The driver of a fork truck stands against a backrest. This is its right-hand post as one faces the backrest, so it stands on the driver's left. It also carries a control box and hides a cable. Heights are from the deck it stands on; sideways positions are from the post's centre.

- Height 1,078 mm; at the top a cross rail meets its inner side.
- Load: 250 N along the truck, at the top.
- Rear face, 5 mm towards the truck's middle: M6 backrest screws at 728, 848 and 908 mm; M8 shield screws at 1,013 and 1,053 mm, which reach a threaded 8 mm plate inside.
- Outer face: M4 screws of the control box, ±28 mm from the centre line, at 844 and 1,008 mm.
- The cable enters the inner face at 68 mm and leaves the outer face at 753 mm, through grommets for 25 mm holes.
- One per truck, 100 a year.

A hollow post answers both needs, stiffness and a covered cable. I saw it from S235 box section, 50 × 80 × 4 mm, with the 80 mm side along the truck, where the driver pushes. At the foot the stress is 250 N × 1,078 mm / 19,600 mm³ = 14 MPa.

The 4 mm wall gives the M6 screws four threads and the M4 screws more than five, enough for a sheet and a light box. An M8 screw would find only three. The two shield holes are therefore drilled to 9 mm clearance, and the plate inside takes the thread.

The two 25 mm cable holes lie on the middle of the side walls, where bending along the truck stresses the metal least. All holes go through one wall only. The post is drilled and tapped before welding, then coated with the chassis.

The model, in FreeCAD:

```python
"""Right back post."""

import FreeCAD as App
import Part
from FreeCAD import Vector

X = Vector(1, 0, 0)
Y = Vector(0, 1, 0)
SIDES = (1, -1)
CLEAR = {3: 3.4, 4: 4.5, 5: 5.5, 6: 6.6, 8: 9, 10: 11, 12: 13.5, 16: 17.5}


def grid(u, *rows):
    return [(side * u, v) for v in rows for side in SIDES]


ARM_TOP = 184
DECK_T = 8
DECK_TOP = ARM_TOP + DECK_T
CONSOLE_HALF = 400
STATION_PLATE_T = 3
STATIONS, STATION_SCREWS = [(CONSOLE_HALF, 955, 1290), (385 + STATION_PLATE_T, 1610, 1118)], grid(28, -82, 82)
BACK_SCREWS = grid(355, 920, 1040, 1100)
BACK_X = 360
BACK_TOP = 1270
BACK_WAY_Z = (260, 945)
SHIELD_SCREWS = grid(355, 1205, 1245)


def block(x0, x1, y0, y1, z0, z1, r):
    box = Part.makeBox(x1 - x0, y1 - y0, z1 - z0, Vector(x0, y0, z0))
    uprights = [e for e in box.Edges if abs(e.Vertexes[0].Z - e.Vertexes[-1].Z) > 1e-5]
    return box.makeFillet(r, uprights)


def bore(d, at, way, length):
    return Part.makeCylinder(d / 2, length, Vector(*at), way)


def box_section(w, h, wall, length):
    outer = block(-w / 2, w / 2, -h / 2, h / 2, 0, length, 1.5 * wall)
    inner = block(wall - w / 2, w / 2 - wall, wall - h / 2, h / 2 - wall, -1, length + 1, wall / 2)
    return outer.cut(inner)


side = 1

post = box_section(50, 80, 4, BACK_TOP - DECK_TOP)
bores = []
for u, v in STATION_SCREWS:
    bores.append(bore(4, (side * 25, u, STATIONS[1][2] + v - DECK_TOP), X * -side, 5))
for x, z in SHIELD_SCREWS[::2]:
    bores.append(bore(CLEAR[8], (side * (x - BACK_X), 40, z - DECK_TOP), Y * -1, 5))
for x, z in BACK_SCREWS[::2]:
    bores.append(bore(6, (side * (x - BACK_X), 40, z - DECK_TOP), Y * -1, 5))
for way, z in zip((-side, side), BACK_WAY_Z):
    bores.append(bore(25, (0, 0, z - DECK_TOP), X * way, 30))

result = post.cut(bores)
Part.show(result)
```
